On a rail trolley, a cross slide shifts a sensor carrier sideways and lifts it; this part joins a shift guide block to a lift guide block, whose seats lie in one upright plane. With all axes at zero, measure y outward from the frame beam's face and z up from the shift block's centre. The shift block (61 mm along y, 34 high) is centred at y 57.5; the lift block (34 along y, 61 high) at y 145, z -8. Both have M4 threads, 5 mm deep, on a 26 mm square. A cross bar, 20 mm thick and 60 high, ends on this part's other side at y 88, z 0. The lift bar crosses this part at y 167 to 187, z -32 to -2. The part must stop the shift 15 mm inward against the beam, and the lift bar 10 mm down and 30 mm up. Either drive can push with 890 N. Forty-eight a year, outdoors.

Both blocks seat in one plane, so one flat plate can join them and also form the stops. I mill it from 12 mm 6061-T6, anodised. M4 x 16 screws through 12 mm use 4 mm of the blocks' 5 mm threads.

The tail ends at y 15, so it meets the beam after 15 mm of inward shift. At the other end two fingers reach over and under the lift bar, with their faces at z -42 and +28: exactly 10 mm below it and 30 mm above. The throat between them leaves 3 mm beside the bar.

Even if one finger took all 890 N at its tip, 17 mm from the root, its 12 x 10 mm section would see 76 MPa, far below the alloy's yield of about 275 MPa.

The cross bar is held by two M6 screws at z ±24. Their 10 mm heads pass above and below the shift block with 2 mm to spare.

CAD program (CadQuery, mm):

```python
"""Cheek. Joins a shift block to a lift block. Its tail stops on the side beam, and its two fingers stop the lift bar.

Drawn flat, with x outward and y up. The beam's face, y 0 in the brief, is at x -195; the shift block's centre, z 0 there, is at y 280."""

import cadquery as cq

BOTH = (-1, 1)
CLEAR = {3: 3.4, 4: 4.5, 5: 5.5, 6: 6.6, 8: 9, 10: 10.5, 12: 12.5}
LIFT_DOWN, LIFT_UP = 10, 30  # travel of the lift bar from zero
SHIFT = 15
TUBE = 60
BEAM_V = -225
BEAM_FACE = BEAM_V + TUBE / 2
PLATE_T = 12
GUIDE_Z = 280
CARRIAGE_SCREWS = 26
SHIFT_GUIDE_V = -137.5
LIFT_GUIDE_V = -50
LIFT_BLOCK_Z = 272
CHEEK_H = 60
CHEEK_NECK_V = -72
FINGER_T = 10
BAR_T = 20
LIFT_BAR_V = -18
LIFT_BAR_Z = 248
LIFT_BAR_H = 30
SHIFT_BAR_V = -107
SHIFT_BAR_PITCH = 48
SHIFT_Z = GUIDE_Z


def corners(across, along):
    return [(a * across / 2, b * along / 2) for a in BOTH for b in BOTH]


def plate(points, thickness):
    """A plate, centred on z 0, through corners (x, y), or (x, y, radius) where they are rounded."""
    body = (cq.Workplane("XY").workplane(offset=-thickness / 2)
            .polyline([p[:2] for p in points]).close().extrude(thickness))
    for x, y, radius in (p for p in points if len(p) > 2):
        body = body.edges(cq.selectors.NearestToPointSelector((x, y, 0))).fillet(radius)
    return body


CHEEK_SCREWS = [(v + a, z + b) for v, z in ((SHIFT_GUIDE_V, GUIDE_Z), (LIFT_GUIDE_V, LIFT_BLOCK_Z))
                for a, b in corners(CARRIAGE_SCREWS, CARRIAGE_SCREWS)]
SHIFT_BAR_SCREW_Z = [SHIFT_Z + k * SHIFT_BAR_PITCH / 2 for k in BOTH]

tail, throat, tip = BEAM_FACE + SHIFT, LIFT_BAR_V - BAR_T / 2 - 3, LIFT_BAR_V + 4
lower, upper = ([(tail, GUIDE_Z + k * CHEEK_H / 2, 3), (CHEEK_NECK_V, GUIDE_Z + k * CHEEK_H / 2, 6),
                 (LIFT_GUIDE_V, end + k * FINGER_T, 6),
                 (tip, end + k * FINGER_T, 2), (tip, end), (throat, end, 2)]
                for k, end in zip(BOTH, (LIFT_BAR_Z - LIFT_DOWN, LIFT_BAR_Z + LIFT_BAR_H + LIFT_UP)))

result = (
    plate(lower + upper[::-1], PLATE_T)
    .faces(">Z").workplane(origin=(0, 0, 0))
    .pushPoints(CHEEK_SCREWS).hole(CLEAR[4])
    .faces(">Z").workplane(origin=(0, 0, 0))
    .pushPoints([(SHIFT_BAR_V, z) for z in SHIFT_BAR_SCREW_Z]).hole(CLEAR[6])
)
```
